Make the piece that closes a stator slot after winding: 108,000 a year, 36 to a motor. It keeps the wires out of the air gap and away from the tooth tips.

Radii are from the motor's axis.

- The slot is open to the bore through a mouth 2.6 mm wide. The mouth's inner edges lie at 56.2 mm, and the bore at 55 mm. Nothing may reach into the bore.
- A 0.3 mm insulating liner covers both flanks down to 56.3 mm. Between its faces the slot is about 4.7 mm wide at 58 mm and widens outward by 5° a side.
- The stack is 160 mm long and the liner 166 mm.
- The front end winding leaves free entry up to 62 mm radius.
- 600 V DC link, 155 °C, resin impregnation afterwards.

A flat strip would close the mouth but leave a short path from wire to tooth along its edges. I fold the wedge to a U that opens toward the wires, so that its legs lap the inside of the liner.

Each leg is 3 mm long. From the leg's tip down to the liner's end, the path between wire and iron is 61.0 - 56.3 = 4.7 mm. The round back spans the mouth and stops at 55.8 mm radius, 0.8 mm short of the bore.

The film is PPSU, which bears 180 °C. At 0.5 mm it is stiff enough to be pushed in from the front over its full 166 mm, and its legs stay under the 62 mm opening of the end winding. It is cut from flat film on a steel-rule die and folded hot over a form. The fold is 170°, so the legs follow the flanks.

CAD program (CadQuery, mm):

```python
"""Slot wedge."""

import math
import cadquery as cq

CORE_L = 160
SLOTS = 36
TOOTH_W = 4.8
SLOT_FLOOR_R = 75.5
HALF_PITCH = math.pi / SLOTS
SLOT_CENTRE = (SLOT_FLOOR_R + TOOTH_W / 2) / (1 + math.sin(HALF_PITCH))  # of the round floor between parallel teeth
LINER_T = 0.3
LINER_CUFF = 3
LINER_L = CORE_L + 2 * LINER_CUFF
WEDGE_T, WEDGE_LEG, WEDGE_CENTRE = 0.5, 3, 58.2  # a U inside the liner; the way from wire to iron through the lap is 4.7 long


def slot_radius(inset, centre):
    """Of the circle about that place on a slot's middle line which stays inset from both teeth."""
    return centre * math.sin(HALF_PITCH) - TOOTH_W / 2 - inset


def flank(inset, back, centre=SLOT_CENTRE):
    """A point on a slot's upper flank, inset from the iron, that far back from where the round about centre begins."""
    r = slot_radius(inset, centre)
    return centre - r * math.sin(HALF_PITCH) - back * math.cos(HALF_PITCH), r * math.cos(HALF_PITCH) - back * math.sin(HALF_PITCH)


def mirrored(point):
    return point[0], -point[1]


def wedge_room(inset, leg):
    """The room of the slot on +x, from the round at its mouth to leg along its flanks."""
    root, tip = flank(inset, 0, WEDGE_CENTRE), flank(inset, -leg, WEDGE_CENTRE)
    return (
        cq.Workplane("XY")
        .moveTo(*root)
        .lineTo(*tip)
        .lineTo(*mirrored(tip))
        .lineTo(*mirrored(root))
        .threePointArc((WEDGE_CENTRE - slot_radius(inset, WEDGE_CENTRE), 0), root)
        .close()
        .extrude(-LINER_L)
    )


wedge = wedge_room(LINER_T, WEDGE_LEG).cut(wedge_room(LINER_T + WEDGE_T, WEDGE_LEG + 1))

result = wedge
```
